Under a 24 V robot hang two contacts that meet a charging dock. Each passes through a hole in the steel chassis and must not touch it. Design the part that carries one contact.

All sizes are from the hole's centre, on the plate's top face:

- Hole: 22 mm across. Two M4 threads in the plate, 18 mm to each side.
- Contact: a head 15 mm across and 11 high, with an M4 stud 12 mm long. Its shoulder must lie level with the plate's top face.
- A solder tag and a lock nut go on the stud, which leaves at most 6 mm for this part.
- At least 3 mm of air between contact and steel.
- Load: 190 N upward, if the robot is set down on the contact.

Yearly need: 3,000.

The part is an insulating bridge over a hole. Since the contact's shoulder belongs at the level of the plate's top, a flat piece that lies on the plate puts it there without any step. So it is cut by laser from 4 mm acetal sheet, with no mould and no second operation.

It measures 50 x 18 mm with 7 mm corners: long enough for a screw head at each end, and 3 mm wider than the contact. Three equal 4.5 mm holes take the stud and the two M4 screws. Their play of 0.25 mm, at the screws and again at the stud, still leaves 3 mm of the 3.5 mm of air round the contact.

With 190 N in the middle of the 36 mm between the screws, the bending moment is 1.7 N·m. The section beside the stud hole, 13.5 x 4 mm, then sees about 48 MPa; acetal yields near 65.

The part in FreeCAD (millimetres):

```python
"""Charge block."""

import math
import FreeCAD as App
import Part
from FreeCAD import Vector

SIDES = (1, -1)  # toward +x, toward -x
CLEAR = {2: 2.2, 2.5: 2.9, 3: 3.4, 4: 4.5, 5: 5.5, 6: 6.6, 8: 9}  # clearance holes by thread
CHARGE_SCREWS = 36
CHARGE_T = 4
CONTACT_D = 15


def circles(points, d):
    return [Part.Face(Part.Wire(Part.Circle(Vector(x, y, 0), Vector(0, 0, 1), d / 2).toShape())) for x, y in points]


def pair(x, y, pitch, turn=0):
    return [(x + pitch / 2 * side * math.cos(math.radians(turn)), y + pitch / 2 * side * math.sin(math.radians(turn))) for side in SIDES]


length, width = CHARGE_SCREWS + 14, CONTACT_D + 3
block = Part.makeBox(length, width, CHARGE_T, Vector(-length / 2, -width / 2, 0))
block = block.makeFillet(7, [e for e in block.Edges if e.BoundBox.ZLength > CHARGE_T / 2])
holes = circles([(0, 0), *pair(0, 0, CHARGE_SCREWS)], CLEAR[4])
block = block.cut([hole.extrude(Vector(0, 0, CHARGE_T)) for hole in holes])

result = block
Part.show(result)
```
